We need 1,200 housings a year for an indoor air gripper, proof-tested at 1.05 MPa, within 55 × 30 mm across. Measured from the rear face along the piston axis, each takes a 19 mm spigot and circlip, an 18 mm cover at 2.5 to 6.5 mm, a 16 mm piston up to 22.7 mm, a 12 × 3 mm rod bush and a 9 mm rod seal; then two levers with 6.8 mm hubs on 3 mm pins at 32.3 mm, 11 mm either side, and at the 47 mm front two 44 mm rails, 4 mm high, filling 4.5 to 8.2 mm each side of the mid-plane, one adjustable, with 8 mm finger bases between. Halfway up the rails' backs, a 2 mm pin 9.5 mm from the piston axis keys the fixed one, and four M2.5 dog-point screws, 5 and 14 mm either side of the axis, key the adjustable one. It also needs M5 air and vent ports, six M2.5 plate holes on a 19 × 21 mm grid, M4 pairs 32, 17 and 27 mm apart on broad, narrow and rear faces, and switch grooves 5.4 mm at the mouth, 6.4 mm inside, 4.6 mm deep.

The undercut switch grooves run straight along the body, so an extruded section in 6063-T6 provides them without T-slot milling. I saw it to 47 mm, machine it and anodise it. At 44 × 26 mm it leaves 5 mm beside the bore, where proof pressure makes only 1.05 × 8/5 = 1.7 MPa.

Apart from the circlip's groove, the cylinder steps down from the rear, so all its diameters are bored from one side. A 20° lead-in eases the cover's ring into its seat, and a 17 mm relief keeps the piston seal off the edge of the vent drilling during assembly.

From the front, one stepped slot serves the mechanism: 7 mm wide for the lever hubs, 9.6 mm for the finger bases and 16.5 mm for the rails. The last step includes 0.1 mm of room behind the adjustable rail, which four M2.5 set screws push inwards. The rail pocket is 3.96 mm deep, so 4 mm rails stand 0.04 mm proud and can be clamped. The slot's floor is 1.4 mm higher around the rod, to enclose its seal.

The part in CadQuery (millimetres):

```python
"""Body."""

import math
import cadquery as cq

THREADS = {2.5: (0.45, 2.05, 2.8), 3: (0.5, 2.5, 3.4), 4: (0.7, 3.3, 4.6), 5: (0.8, 4.2, 5.4)}
DRILL_POINT = 140
EDGE = 0.3  # lead-in chamfers
PRESS, SLIP = 0.02, 0.03  # holes for pins are reamed so much under or over size
BODY_L, BODY_W, BODY_T, BODY_R = 47, 44, 26, 0.4
GROOVE_MOUTH, GROOVE_LIP = 5.4, 1
GROOVE_W, GROOVE_DEPTH, GROOVE_R = 6.4, 4.6, 2  # under the lips
LEVER_SLOT_W, LEVER_SLOT_DEPTH = 7, 19.5
BOSS_X, BOSS_Z, BOSS_R = 28.9, 7, 3.2  # the slot's floor is raised round the rod
BASE_SLOT_W, BASE_SLOT_DEPTH = 9.6, 8.5
FACE_HOLE_X, FACE_HOLE_PITCH = 22, 32  # M4 mounting holes in the broad face
SIDE_HOLE_X, SIDE_HOLE_PITCH = 17, 17  # M4 mounting holes in the narrow face
REAR_HOLE_PITCH = 27  # M4 mounting holes in the rear face
MOUNT_M, MOUNT_DEPTH = 4, 7
SPOT_D, SPOT_DEPTH = 3, 0.15  # spot face between the pivots
BORE, BORE_END, BORE_LEAD = 16, 22.7, 0.5
BORE_RELIEF_X = 8.7  # up to here the bore is wider by its lead-in, so that the piston seal passes clear of the vent
RECESS_D = 19  # H7: locates the gripper; the cover's O-ring passes it and the circlip's groove without touching
SEAT_D, SEAT_DEPTH = 18, 6.6  # H7: takes the cover
SEAT_LEAD_L, SEAT_LEAD_ANGLE, SEAT_BLEND = 0.9, 20, 1  # lead-in for the O-ring, ISO 3601-2, rounded into the seat
SEAT_LEAD = SEAT_LEAD_L * math.tan(math.radians(SEAT_LEAD_ANGLE))
CLIP_X, CLIP_GROOVE_D, CLIP_GROOVE_W = 1.5, 20, 1.1  # groove for circlip DIN 472 19 x 1
SEAT_X = CLIP_X + CLIP_GROOVE_W
CUP_SECTION = 1.5
CUP_GROOVE_W = 2.4
BUSH_BORE, BUSH_D, BUSH_L = 6, 12, 3  # in an H7 seat: guides the rod and closes the open groove of its seal
BUSH_END = BORE_END + BUSH_L
CUP_GROOVE_D, ROD_SEAL_X = BUSH_BORE + 2 * CUP_SECTION, BUSH_END + CUP_GROOVE_W
ROD_HOLE = 6.3  # clears the rod behind the seal's heel
PORT_M, PORT_DEPTH, PORT_Y = 5, 6.5, 7.5  # M5 x 0.8 air ports in the lower narrow face
AIR_X, VENT_X = 21.9, 7.8
ORIFICE_D, ORIFICE_Y, ORIFICE_DEPTH = 1.5, 6.5, 19.5
PIVOT_X, PIVOT_Z, PIVOT_D, PIVOT_MOUTH = 32.3, 11, 3, 3.3
LOCK_M, LOCK_Y = 3, 9.8  # holes for the set screws that hold the pivot pins in their slip fit
LOCK_DEPTH = 10.5
RAIL_H, RAIL_W, RAIL_EDGE = 4, 3.7, 0.2
GUIDE_GAP, PRELOAD_GAP = 0.5, 0.1  # finger base to rail, and behind the adjusted rail
RAIL_CLAMP = 0.04  # +-0.02: the rails stand so far out of their pocket, and each side of the front plate clamps one like a strap
RAIL_SEAT = RAIL_H - RAIL_CLAMP
GUIDE_X = BODY_L - RAIL_SEAT + RAIL_H / 2
RAIL_PIN_D = 2
RAIL_PIN_Z = 9.5
PRELOAD_M = 2.5
PRELOAD_Z = (-14, -5, 5, 14)
FINGER_W = 8
RAIL_Y = FINGER_W / 2 + GUIDE_GAP
DATUM_Y = RAIL_Y + RAIL_W
SCREW_M = 2.5
SCREW_DEPTH = 5.5
SCREW_Y = 10.5
SCREW_PITCH = 19
SCREWS = [(side * SCREW_Y, k * SCREW_PITCH) for side in (-1, 1) for k in (-1, 0, 1)]


def point_length(d):
    """Length of a drill's point."""
    return d / 2 / math.tan(math.radians(DRILL_POINT / 2))


def drilled_depth(m, depth):
    """Full-diameter depth of the tap drill under a thread."""
    return round(depth + 1.5 * THREADS[m][0] + 0.2, 1)


def turned(profile):
    """A solid of revolution about Z from points (radius, z)."""
    return cq.Workplane("XZ").polyline(profile).close().revolve(360, (0, 0, 0), (0, 1, 0))


def tapped(m, depth, flat=False):
    """A blind tapped hole below z = 0, with its countersink and the drill's run-on."""
    _, drill, mouth = THREADS[m]
    floor = drilled_depth(m, depth)
    return turned([(0, 0), (0, -floor - (0 if flat else point_length(drill))), (drill / 2, -floor), (drill / 2, -depth),
                   (m / 2, -depth), (m / 2, (m - mouth) / 2), (mouth / 2, 0)])


def bored(d, mouth, depth):
    """A plain hole below z = 0 with a countersunk mouth."""
    return turned([(0, 0), (0, -depth), (d / 2, -depth), (d / 2, (d - mouth) / 2), (mouth / 2, 0)])


def facing(plane, points, tool):
    """Copies of a tool at places on a face parallel to the named plane."""
    return cq.Compound.makeCompound(
        [tool.val().moved(cq.Location(cq.Plane.named(plane, point))) for point in points])


def body_section():
    """Corners (y, z) of the extrusion, anticlockwise."""
    top = BODY_W / 2
    quarter = [(BODY_T / 2, top), (GROOVE_MOUTH / 2, top), (GROOVE_MOUTH / 2, top - GROOVE_LIP),
               (GROOVE_W / 2, top - GROOVE_LIP - (GROOVE_W - GROOVE_MOUTH) / 2), (GROOVE_W / 2, top - GROOVE_DEPTH)]
    half = quarter + [(-y, z) for y, z in reversed(quarter)]
    return half + [(-y, -z) for y, z in half]


front, broad, narrow = BODY_L, -BODY_T / 2, BODY_W / 2
pivots = [(PIVOT_X, side * PIVOT_Z) for side in (-1, 1)]
body = cq.Workplane("YZ").polyline(body_section()).close().extrude(BODY_L)
body = (
    body.edges("|X")
    .filter(lambda e: abs(abs(e.Center().z) - (BODY_W / 2 - GROOVE_DEPTH)) < 1e-3)
    .fillet(GROOVE_R)
)
body = body.edges("|X").edges(">Z or <Z").fillet(BODY_R)

# cylinder: recess with the circlip's groove, cover seat with its lead-in, relief, bore, bush seat, open groove for the rod seal, rod hole
recess, seat, bore, bush, cup, rod = RECESS_D / 2, SEAT_D / 2, BORE / 2, BUSH_D / 2, CUP_GROOVE_D / 2, ROD_HOLE / 2
cylinder = (
    cq.Workplane("XY")
    .polyline([
        (0, 0), (BODY_L, 0), (BODY_L, rod), (ROD_SEAL_X, rod), (ROD_SEAL_X, cup), (BUSH_END + EDGE, cup), (BUSH_END, cup + EDGE),
        (BUSH_END, bush), (BORE_END + EDGE, bush), (BORE_END, bush + EDGE), (BORE_END, bore),
        (BORE_RELIEF_X + BORE_LEAD / math.tan(math.radians(30)), bore), (BORE_RELIEF_X, bore + BORE_LEAD), (SEAT_DEPTH, bore + BORE_LEAD),
        (SEAT_DEPTH, seat), (SEAT_X + SEAT_LEAD_L, seat), (SEAT_X, seat + SEAT_LEAD), (SEAT_X, CLIP_GROOVE_D / 2),
        (CLIP_X, CLIP_GROOVE_D / 2), (CLIP_X, recess), (EDGE, recess), (0, recess + EDGE),
    ])
    .close()
    .revolve(360, (0, 0, 0), (1, 0, 0))
    .edges(cq.selectors.NearestToPointSelector((SEAT_X + SEAT_LEAD_L, 0, 0)))
    .fillet(SEAT_BLEND)
)
body = body.cut(cylinder)

# stepped slot across the front, for the levers, the finger bases and the rails
slot = (
    cq.Workplane("XY", origin=(front, 0, 0))
    .rect(2 * (front - BOSS_X), LEVER_SLOT_W)
    .extrude(BODY_W, both=True)
    .moveTo(0, 0)
    .rect(2 * BASE_SLOT_DEPTH, BASE_SLOT_W)
    .extrude(BODY_W, both=True)
    .moveTo(0, -PRELOAD_GAP / 2)
    .rect(2 * RAIL_SEAT, 2 * DATUM_Y + PRELOAD_GAP)
    .extrude(BODY_W, both=True)
    .pushPoints([(0, DATUM_Y), (0, -DATUM_Y - PRELOAD_GAP)])
    .polygon(4, 2 * RAIL_EDGE)
    .extrude(BODY_W, both=True)
)
lever_slots = (
    cq.Workplane("YZ", origin=(front, 0, 0))
    .rarray(1, BODY_W + 2 * BOSS_Z, 1, 2)
    .rect(LEVER_SLOT_W, BODY_W)
    .extrude(-LEVER_SLOT_DEPTH)
    .edges("|X")
    .fillet(BOSS_R)
)
body = body.cut(slot).cut(lever_slots)
body = body.cut(facing("YZ", [(front, y, z) for y, z in SCREWS], tapped(SCREW_M, SCREW_DEPTH)))

# broad faces
spot = cq.Workplane("XY").circle(SPOT_D / 2).extrude(-SPOT_DEPTH)
body = (
    body
    .cut(facing("XZ", [(x, broad, z) for x, z in pivots], bored(PIVOT_D + SLIP, PIVOT_MOUTH, BODY_T)))
    .cut(facing("XZ", [(GUIDE_X, broad, z) for z in PRELOAD_Z], bored(PRELOAD_M, THREADS[PRELOAD_M][2], BODY_T / 2)))
    .cut(facing("XZ", [(PIVOT_X, broad, 0)], spot))
    .cut(facing("XZ", [(FACE_HOLE_X, broad, side * FACE_HOLE_PITCH / 2) for side in (-1, 1)], tapped(MOUNT_M, MOUNT_DEPTH)))
    .cut(facing("ZX", [(GUIDE_X, -broad, RAIL_PIN_Z)], bored(RAIL_PIN_D - PRESS, RAIL_PIN_D + EDGE, BODY_T / 2)))
)

# narrow faces and rear face
for plane, z in (("YX", -narrow), ("XY", narrow)):
    body = body.cut(facing(plane, [(PIVOT_X, side * LOCK_Y, z) for side in (-1, 1)], tapped(LOCK_M, LOCK_DEPTH)))
body = (
    body
    .cut(facing("XY", [(SIDE_HOLE_X, side * SIDE_HOLE_PITCH / 2, narrow) for side in (-1, 1)], tapped(MOUNT_M, MOUNT_DEPTH)))
    .cut(facing("ZY", [(0, 0, side * REAR_HOLE_PITCH / 2) for side in (-1, 1)], tapped(MOUNT_M, MOUNT_DEPTH)))
)

# air port to the rod side, vent port to the spring chamber
orifice = cq.Workplane("XY").circle(ORIFICE_D / 2).extrude(-ORIFICE_DEPTH)
body = (
    body
    .cut(facing("YX", [(x, PORT_Y, -narrow) for x in (AIR_X, VENT_X)], tapped(PORT_M, PORT_DEPTH, flat=True)))
    .cut(facing("YX", [(x, ORIFICE_Y, -narrow) for x in (AIR_X, VENT_X)], orifice))
)

result = body
```
